The sole carries the drive in each foot of a gliding toy robot; one design serves both feet. Heights are from the floor, other distances from the leg's axis, sideways positive to the left.

- Tyre 18 × 7 mm, centred, on a 2 mm pin: 9 up, 8 back, from −8.6 to 15.4.
- Wheel inside the tyre: from −4.7 to 8.9, 11.4 across, 13 at the flange on its right end. The idler's hub starts at 8.25.
- Idler pin, 2 mm: 9 up, 2 ahead, from 6.2 to 14.2.
- Gears 11 mm across, from 9.4 to 12.4, on both pins and the motor's axis.
- Motor 12 deep, 10 high: axis 9 up, 12 ahead, from −15.7 to 8.3.
- Roller 8 × 8 mm on a 2 × 14 pin, centred: 4 up, 26 ahead.
- Gear cover: lands at 10, holds pins and motor down. Screws 2 × 10 from below: ±10.3, 23 ahead; −10.3, 2 back.
- Boot, 37 × 56 mm, rests at 8.3.
- Centre of mass: 93 up, 12 ahead of the wheel's axle. The toy must stay up on an 8° slope, facing uphill.
- Hard floors; 120,000 a year.

Everything that must line up sits in this one moulding, so gear centres don't depend on assembly. Pins drop into open slots with a lead-in, and the motor into two cradles. All seats open upwards and come from one core.

The tray's floor is 2 mm thick, 1.2 in the trough under the gears, and clears the ground by 1.8. The tyre's opening is 15.6 mm long, where the tyre's chord is 14.7. Three wells sink the screw heads.

On its wheels the toy would tip back at atan(12/93) = 7.4°, under the 8° asked. I add a skid under the heel, 4 mm wide and 0.5 off the floor. It touches after about 2.2° of lean, 13 mm behind the axle. The limit becomes atan(25/93) − 2.2° = 13° for a toy that already rests on the skid, still to be tested. One set upright on 8° swings back onto it: its centre of mass falls 93.8 × (cos 0.6° − cos 2.8°) = 0.11 mm on the way to the skid, and would then need to rise 96.3 × (1 − cos 4.8°) = 0.34 mm to go over, so it stays up. A skid 0.9 off the floor would miss the 8°: it touches only after 4°, with a fall of 0.30 mm against a rise of 0.13. The skid's front slopes, to ride over low edges; its back is steep, so in reverse it can catch on edges over 0.5 high. Carpet with a pile is out.

ABS keeps the seats true and is coloured through, so scuffs don't show a second colour.

The part in FreeCAD (millimetres):

```python
"""Sole. Sole and lower gear case in one: seats for motor and axles, three screw wells, and a skid under the heel."""

import math
import FreeCAD as App
import Part
from FreeCAD import Vector

DRAFT = 1.0
CLEAR_D = 2.2
WELL_D = 4.2
WELL_BOSS_D = 6.6
SEAT = 1.6
PIN_D = 2.0
LIFT = 1  # of the whole figure on its wheels; the heights below leave it out
SOLE_BOTTOM, SOLE_TOP, SOLE_FLOOR = 0.8, 7.3, 2.8  # with the lift, the soles clear the floor by 1.8
SOLE_EDGE = [(SOLE_BOTTOM, 1.3), (1.4, 0.65), (2.5, 0.25), (4.3, 0.07), (SOLE_TOP, 0)]  # height and how far it draws in
SKID_Y, SKID_W, SKID_H, SKID_R = (17, 21.3), 4, 1.3, 0.3  # under the heel: it meets the floor before the robot leans past its wheels
TOE_Y, TOE = -14.5, (18.5, 19.8, 26, 17.6, 17.6, 2.25, 2.15, 2.15)
HEEL_Y, HEEL = 8, [(SOLE_TOP, -17.4, 17.4, -22, 13.3, 2.6), (14, -16.6, 16.6, -21, 12.2, 2.6), (21.5, -15.2, 15.2, -19, 9.8, 2.6)]
WELT, NOTCH_Y, NOTCH_X = 0.3, -2.5, 16.7
BOOT_WALL = 1.4
TOE_EXTRA = 0.6
SOLE_SCREWS = [(-10.3, -23), (10.3, -23), (-10.3, 2)]
MODULE = 0.5
TEETH = 20
TYRE_D = 18
TYRE_W = 7
DRUM_D = 11.4
ROLLER_D = 8
ROLLER_W = 8
AXLE_Z, ROLLER_Z, WHEEL_Y, ROLLER_Y = TYRE_D / 2 - LIFT, ROLLER_D / 2 - LIFT, 8, -26
IDLER_Y, MOTOR_Y = WHEEL_Y - MODULE * TEETH, WHEEL_Y - 2 * MODULE * TEETH
MOTOR = (24, 12, 10)
MOTOR_FACE = 8.3
GEAR_X = 9.4
WHEEL_END = -4.7
IDLER_END = 8.4
CASE_X = 12.6
CASE_SPLIT = AXLE_Z + PIN_D / 2
WHEEL_PIN_L, IDLER_PIN_L, ROLLER_PIN_L, PIN_ROOM = 24, 8, 14, 0.3  # ISO 2338; room at each end for the tolerance of their length
WHEEL_PIN_END, IDLER_PIN_END = 15.4, 14.2
SLOPE = math.tan(math.radians(DRAFT))


def post(d, tip, root):
    """A boss or a cored hole: d across at its tip, with draft toward its root."""
    way = Vector(root) - Vector(tip)
    return Part.makeCone(d / 2, d / 2 + SLOPE * way.Length, way.Length, Vector(tip), way)


def rod(d, start, end):
    way = Vector(end) - Vector(start)
    return Part.makeCylinder(d / 2, way.Length, Vector(start), way)


def rib(x, y, z):
    """A rib or a pocket with draft: it has its size at the first limit of z, and grows toward the second."""
    tip, root = z
    grown = SLOPE * abs(root - tip)
    (x0, x1), (y0, y1) = sorted(x), sorted(y)
    (z0, g0), (z1, g1) = sorted([(tip, 0), (root, grown)])
    # a wedge tapers along its y, which then turns up to z
    wedge = Part.makeWedge(x0 - g0, z0, -y1 - g0, -y1 - g1, x0 - g1,
                           x1 + g0, z1, -y0 + g0, -y0 + g1, x1 + g1)
    return wedge.rotated(Vector(0, 0, 0), Vector(1, 0, 0), 90)


def sole_body(edge):
    """The outline of toe and heel, lofted through (height, how far it draws in)."""
    parameters = [-1.6, *[float(k) for k in range(15)], 15.6]
    wires = []
    for z, inset in edge:
        lobes = []
        for middle, way, half, length, n in ((TOE_Y, -1, TOE[0], TOE[1], TOE[5]), (HEEL_Y, 1, HEEL[0][2], HEEL[0][4], HEEL[0][5])):
            points = [Vector(inset - NOTCH_X, NOTCH_Y, z)]
            for k in range(-7, 8):
                s, c = math.sin(math.radians(15 * k)), math.cos(math.radians(15 * k))
                r = (abs(s) ** n + abs(c) ** n) ** (-1 / n)
                points.append(Vector(r * s * (half + WELT - inset), middle + way * r * c * (length + WELT - inset), z))
            points.append(Vector(NOTCH_X - inset, NOTCH_Y, z))
            curve = Part.BSplineCurve()
            curve.interpolate(Points=points[::way], Parameters=parameters)
            lobes.append(curve.toShape())
        wires.append(Part.Wire(lobes))
    return Part.makeLoft(wires, True, False, False, 8)


def axle_slot(x0, x1, y, z):
    """An open seat for a pin, with a lead-in."""
    r = PIN_D / 2 + 0.03
    z += 0.03
    seat = Part.Arc(Vector(x0, y - r, z), Vector(x0, y, z - r), Vector(x0, y + r, z)).toShape()
    sides = [(r, 0), (r, 0.7), (r + 0.4, 1.1), (-r - 0.4, 1.1), (-r, 0.7), (-r, 0)]
    lead_in = Part.makePolygon([Vector(x0, y + dy, z + dz) for dy, dz in sides])
    return Part.Face(Part.Wire([seat, *lead_in.Edges])).extrude(Vector(x1 - x0, 0, 0))


def heel_skid():
    """A wedge that rises toward the wheel, so that it rides over edges.."""
    (front, back), low = SKID_Y, SOLE_BOTTOM - SKID_H
    side = [(front, SOLE_FLOOR), (front, SOLE_BOTTOM + 0.1), (back - 1, low), (back, low), (back + SLOPE * (SOLE_FLOOR - low), SOLE_FLOOR)]
    side.append(side[0])
    profile = Part.Face(Part.makePolygon([Vector(-SKID_W, y, z) for y, z in side]))
    skid = profile.extrude(Vector(2 * SKID_W, 0, 0))
    skid = skid.makeFillet(SKID_R, [e for e in skid.Edges if e.CenterOfMass.z < low + 0.01 and e.Length > SKID_W])
    return skid.common(rib((-SKID_W / 2, SKID_W / 2), (front - 1, back + 1), (low - 0.1, SOLE_FLOOR + 0.1)))


def opening(width, length, y):
    box = Part.makeBox(width, length, 3, Vector(-width / 2, y - length / 2, 0))
    return box.makeFillet(0.5, [e for e in box.Edges if e.BoundBox.ZLength > 1])


low, motor_low = SOLE_BOTTOM + 1, AXLE_Z - MOTOR[2] / 2
front, back = MOTOR_Y - MOTOR[1] / 2 - 0.06, MOTOR_Y + MOTOR[1] / 2 + 0.06
wheel_pin, idler_pin, roller_pin = WHEEL_PIN_END - WHEEL_PIN_L - PIN_ROOM, IDLER_PIN_END - IDLER_PIN_L - PIN_ROOM, ROLLER_PIN_L / 2 + PIN_ROOM  # where their seats end

sole = sole_body(SOLE_EDGE).fuse(heel_skid()).removeSplitter()
sole = sole.cut(sole_body([(SOLE_FLOOR, 2), (SOLE_TOP + 1, 1.7)]))
sole = sole.cut(rib((3, CASE_X), (MOTOR_Y - 3.5, WHEEL_Y + 4), (AXLE_Z - DRUM_D / 2 - 0.3, SOLE_TOP)))  # trough under the gears

ribs = []
for y, way, wall in ((TOE_Y - TOE[1], 1, BOOT_WALL + TOE_EXTRA), (HEEL_Y + HEEL[0][4], -1, BOOT_WALL)):  # ribs that centre the boot
    ribs.append(rib((-0.6, 0.6), (y + way * (wall + 0.35), y + way * 3.7), (SOLE_TOP + 1.2, low)))
    ribs.append(rib((-0.6, 0.6), (y + way * 1, y + way * 2.7), (SOLE_TOP - 0.5, low)))
ribs.append(rib((CASE_X + 0.08, IDLER_PIN_END + 0.15), (IDLER_Y - 2.2, WHEEL_Y), (CASE_SPLIT, low)))  # axle seats
ribs.append(rib((CASE_X + 0.08, WHEEL_PIN_END + 0.1), (WHEEL_Y - 2.6, WHEEL_Y + 2.6), (CASE_SPLIT, low)))
ribs.append(rib((CASE_X + 1, 16.5), (WHEEL_Y - 2.4, WHEEL_Y + 2.4), (SOLE_TOP - 0.5, low + 0.5)))
ribs.append(rib((wheel_pin - 1.1, WHEEL_END - 0.3), (WHEEL_Y - 2.2, WHEEL_Y + 2.2), (CASE_SPLIT, low)))
ribs.append(rib((idler_pin - 1.1, IDLER_END - 0.3), (IDLER_Y - 2.5, IDLER_Y + 2.5), (CASE_SPLIT, low)))
for side in (1, -1):
    ribs.append(rib((side * (ROLLER_W / 2 + 0.3), side * (roller_pin + 1.1)), (ROLLER_Y - 2.6, ROLLER_Y + 2.6), (ROLLER_Z + PIN_D / 2, low)))
for x in (-11, 2):  # motor cradles and end stops
    ribs.append(rib((x, x + 1.2), (front - 2.5, back + 1.2), (AXLE_Z, low)))
ribs.append(rib((MOTOR_FACE + 0.08, GEAR_X - 0.12), (front, back - 2), (5.5, low)))
ribs.append(rib((MOTOR_FACE - MOTOR[0] - 1.8, MOTOR_FACE - MOTOR[0] - 0.1), (MOTOR_Y - 3, MOTOR_Y + 3), (5.5, SOLE_FLOOR - 0.1)))
for shape in ribs:
    sole = sole.fuse(shape).removeSplitter()
sole = sole.cut(rib((MOTOR_FACE - MOTOR[0] + 1, MOTOR_FACE - 1), (front, back), (motor_low, 12)))

for x, y in SOLE_SCREWS:
    sole = sole.fuse(post(WELL_BOSS_D, (x, y, CASE_SPLIT), (x, y, low))).removeSplitter()
    sole = sole.cut(post(WELL_D, (x, y, CASE_SPLIT - SEAT), (x, y, 0)))
    sole = sole.cut(rod(CLEAR_D, (x, y, 0), (x, y, 10)))

sole = sole.cut(axle_slot(wheel_pin, WHEEL_PIN_END + PIN_ROOM, WHEEL_Y, AXLE_Z))
sole = sole.cut(axle_slot(idler_pin, IDLER_PIN_END + PIN_ROOM, IDLER_Y, AXLE_Z))
sole = sole.cut(axle_slot(-roller_pin, roller_pin, ROLLER_Y, ROLLER_Z))

# openings for tyre and roller
sole = sole.cut(opening(TYRE_W + 2.7, TYRE_D - 2.4, WHEEL_Y))
sole = sole.cut(opening(ROLLER_W + 0.4, ROLLER_D + 0.6, ROLLER_Y))

result = sole.removeSplitter()
Part.show(result)
```
